On each wheel axle of a cleaning robot sit two 6004 ball bearings, 20 x 42 x 12 mm. This ring keeps their inner rings apart on the 20 mm journal, while another ring, with a 36 mm bore, keeps the outer rings 4 mm apart. The axle's nut clamps the whole stack with about 10 kN, and the ring turns with the axle. It must not touch the bearings' seals or outer rings, which begin beyond a diameter of 27 mm. With two wheels a robot, 100 are made a year.

Length is what counts here: 4 mm, the same as the gap between the outer rings, so that tightening the nut doesn't load the balls sideways. I turn it from stainless 303, which needs no plating that would change this length.

The bore is 20.1 mm and slides over the journal. The outside is 25 mm, so the ring bears only on the inner rings and stays 1 mm inside the 27 mm limit all round.

All edges have 0.5 mm chamfers, which keep burrs off the bearing faces. The contact face then runs from 21.1 to 24 mm in diameter, about 103 mm². At 10 kN it carries 97 MPa, which the steel takes without yielding.

CAD program (build123d, mm):

```python
"""Inner spacer."""

import math
from build123d import *

INNER_SPACER = [(25, 0, 4)], [(20.1, 0, 4)]
BREAK = 0.5  # chamfer of turned and milled edges
CUT = Mode.SUBTRACT


def stepped(steps, inside=False):
    """The (r, z) line of a stepped shaft or bore, with every outer corner chamfered."""
    way, line = -1 if inside else 1, []
    for k, (d, low, high) in enumerate(steps):
        before, after = (min(BREAK, way * (d - steps[j][0]) / 2) if 0 <= j < len(steps) else BREAK for j in (k - 1, k + 1))
        line += [(d / 2 - way * before, low), (d / 2, low + BREAK)] if before > 0 else [(d / 2, low)]
        line += [(d / 2, high - BREAK), (d / 2 - way * after, high)] if after > 0 else [(d / 2, high)]
    return [p for k, p in enumerate(line) if k == 0 or math.dist(p, line[k - 1]) > 1e-6]


def turned(outside, inside, grooves=(), bore_grooves=()):
    """A turned piece about z, with its grooves."""
    bore = stepped(inside, True) or [(0, outside[0][1])]
    if not inside or inside[-1][2] < outside[-1][2]:
        bore = [*bore[:-2], (inside[-1][0] / 2, inside[-1][2]), (0, inside[-1][2])] if inside else bore
        bore.append((0, outside[-1][2]))
    with BuildPart() as part:
        with BuildSketch(Plane.XZ):
            Polygon(*stepped(outside), *bore[::-1], align=None)
            for d, low, high in (*grooves, *bore_grooves):
                with Locations((d / 2, (low + high) / 2)):
                    Rectangle(4, high - low, align=(Align.MIN if (d, low, high) in grooves else Align.MAX, Align.CENTER), mode=CUT)
        revolve(axis=Axis.Z)
    return part.part


result = turned(*INNER_SPACER)
```
